The robot's head rises 300 mm out of its tower. This visible tube goes up with it and hides the lift. All heights are above the ground with the head down, x to the right, y forward.

- It hangs on a 6 mm plate with its top at z = 800, which has M3 threads in its left and right edges at y = ±50, z = 797. The plate will be cut to suit the tube.
- The tower's floor is at z = 496, its top at 742.
- Inside, it must pass a fixed base, 124 × 178 mm with 12 mm corners.
- Outside slides a second sleeve, 146 × 200 mm inside. It must be picked up by its ring, whose lower face is at z = 734, after about 210 mm of lift. On the way down the tube's lower edge must push it home, by four 3 mm studs that reach in from the sleeve under the tube's front and rear walls, at x = ±45, z = 502.
- Cables leave forward, close above the floor, in a band 50 mm wide.

Drag and the sleeve's weight come to under 20 N. Rain runs down it. Sixty a year.

With under 20 N to carry, the tube needs only enough wall to keep its shape. An extrusion this large would need its own die, so I roll it from 1.5 mm 5052 sheet and weld one seam.

It measures 136 × 190 mm outside with 18 mm corners, which a wiper lip can follow. That leaves 4.5 mm round the fixed base.

It runs from z = 504 to 800: 8 mm above the tower's floor, 0.5 mm above the sleeve's four studs, and flush with its plate so the joint can be sealed on top. Four 3.4 mm holes take the plate's screws.

Raised by 300, its lower edge stands at 804, which is 62 mm above the tower. The sleeve has to cover that. Four 3 mm holes at z = 523 take pressed studs, which meet the sleeve's ring after 209.5 mm.

A notch in the front of the lower edge, 64 mm wide and 18 high, lets the tube come down over the cables. It ends at x = ±32, so the edge stays whole above the sleeve's studs.

The model, in build123d:

```python
"""Neck."""

from build123d import *

CLEAR = {3: 3.4, 4: 4.5, 5: 5.5, 6: 6.6, 8: 9, 10: 10.3}
NECK_W, NECK_L, NECK_R, NECK_T, NECK_Z0, NECK_Z1 = 136, 190, 18, 1.5, 504, 800
NECK_PLATE_T = 6
NECK_SCREWS = (-50, 50)
CATCH_Z = 523


def oblong(w, l, r, x=0, y=0, z=0):
    with BuildSketch(Plane((x, y, z))) as shape:
        RectangleRounded(w, l, r)
    return shape.sketch


def pegs(d, points, z0, z1, plane=Plane.XY, mode=Mode.ADD):
    with Locations(*[plane.location * Pos(x, y, (z0 + z1) / 2) for x, y in points]):
        Cylinder(d / 2, z1 - z0, mode=mode)


def holes(d, points, z0=-1000, z1=1000, plane=Plane.XY):
    pegs(d, points, z0, z1, plane, Mode.SUBTRACT)


SIDE = Plane.YZ  # sketches in y and z
REAR = Plane.XZ  # sketches in x and z; its normal points to the rear


def neck_outline(by, z=0):
    return oblong(NECK_W - 2 * by, NECK_L - 2 * by, NECK_R - by, z=z)


NECK_SCREW_Z = NECK_Z1 - NECK_PLATE_T / 2

with BuildPart() as neck:
    extrude(neck_outline(0, NECK_Z0), NECK_Z1 - NECK_Z0)
    extrude(neck_outline(NECK_T, NECK_Z0), NECK_Z1 - NECK_Z0, mode=Mode.SUBTRACT)
    holes(CLEAR[3], [(y, NECK_SCREW_Z) for y in NECK_SCREWS], plane=SIDE)
    holes(3, [(y, CATCH_Z) for y in NECK_SCREWS], plane=SIDE)
    extrude(REAR * oblong(64, 36, 5, y=NECK_Z0), -NECK_L, mode=Mode.SUBTRACT)  # cable way

result = neck.part
```
